- Job: keep one rectangular bay of a helicopter's side truss from leaning over. The fuel tank stands just inboard of this bay.
- Datum: the front post's centre line, and the top face of the lower longeron.
- Posts are 25 square, centred at 0 and 620. The upper longeron's underside is 622.5 up. Both longerons are 25 wide.
- A strut from the front rotor comes down on the lower longeron 37 ahead of the front post.
- The tank's flank is 2.5 mm inboard of the truss, so nothing may stand proud on that side.
- Worst load, at 3.5 g: 4.8 kN of shear, the front of the bay pushed up against the rear.
- All members are weldable steel. 80 needed a year.

A single diagonal does this. Its foot belongs at the front, beside the node where the rotor's strut brings its load down, and its head goes to the upper rear corner. The foot is centred at 32 and the head at 588, which leaves nearly 3 mm to each post for the weld.

That makes the brace 835 mm long at 48° to the longerons. The shear presses it with 4.8 / sin 48.2° = 6.4 kN, so buckling is what I check. A 25 mm square tube with a 1.2 mm wall buckles at about 31 kN, nearly five times the load, and the plain stress is 58 MPa.

The 25 mm size also keeps it flush with the truss, clear of the tank. Both ends are sawn parallel, at 42° from square, so that they lie flat on the longerons. S355 tube matches the rest of the frame for welding. There are no holes.

CAD program (FreeCAD, mm):

```python
"""Tank bay brace. The origin is the centre of its sawn foot, 32 behind the front post's centre line on the lower longeron's top face; x runs up along the tube, and z is square to it in the plane of the truss.
BRACE and the heights are places in the whole helicopter, where the front post stands at x = -630 and the ground is z = 0."""

import math
import FreeCAD as App
import Part
from FreeCAD import Vector

SHAFT_Z = 1270  # height of the drive shaft above the ground; CASE_TOP counts from it
CASE_TOP = 54
TUBE = 25
WALL = 1.2
PAD_T = 12
LOW_Z = 652
TOP_Z = SHAFT_Z + CASE_TOP - PAD_T - TUBE / 2
LOW_TOP = LOW_Z + TUBE / 2
TOP_UNDER = TOP_Z - TUBE / 2
BRACE = (-598, -42)


def rounded_bar(x, length, size, radius):
    """A square bar along x with rounded corners."""
    bar = Part.makeBox(length, size, size, Vector(x, -size / 2, -size / 2))
    corners = [e for e in bar.Edges if e.BoundBox.XLength > length / 2]
    return bar.makeFillet(radius, corners)


def square_tube(length, start=0.0, end=0.0, size=TUBE, wall=WALL):
    """start and end: the slant of the cuts."""
    outer = rounded_bar(-size, length + 2 * size, size, 2 * wall)
    inner = rounded_bar(-size, length + 2 * size, size - 2 * wall, wall)
    tube = outer.cut(inner)

    # side view between the two slanted cuts
    foot = size * math.tan(math.radians(start))
    head = size * math.tan(math.radians(end))
    outline = Part.makePolygon([
        Vector(-foot, -size, -size),
        Vector(length - head, -size, -size),
        Vector(length + head, -size, size),
        Vector(foot, -size, size),
        Vector(-foot, -size, -size),
    ])
    return tube.common(Part.Face(outline).extrude(Vector(0, 2 * size, 0)))


TRUSS_H = TOP_UNDER - LOW_TOP


def slope(member, high=TRUSS_H):
    """Length and angle of a diagonal."""
    run = abs(member[1] - member[0])
    return math.hypot(run, high), math.degrees(math.atan2(high, run))


length, angle = slope(BRACE)

result = square_tube(length, angle - 90, angle - 90)
Part.show(result)
```
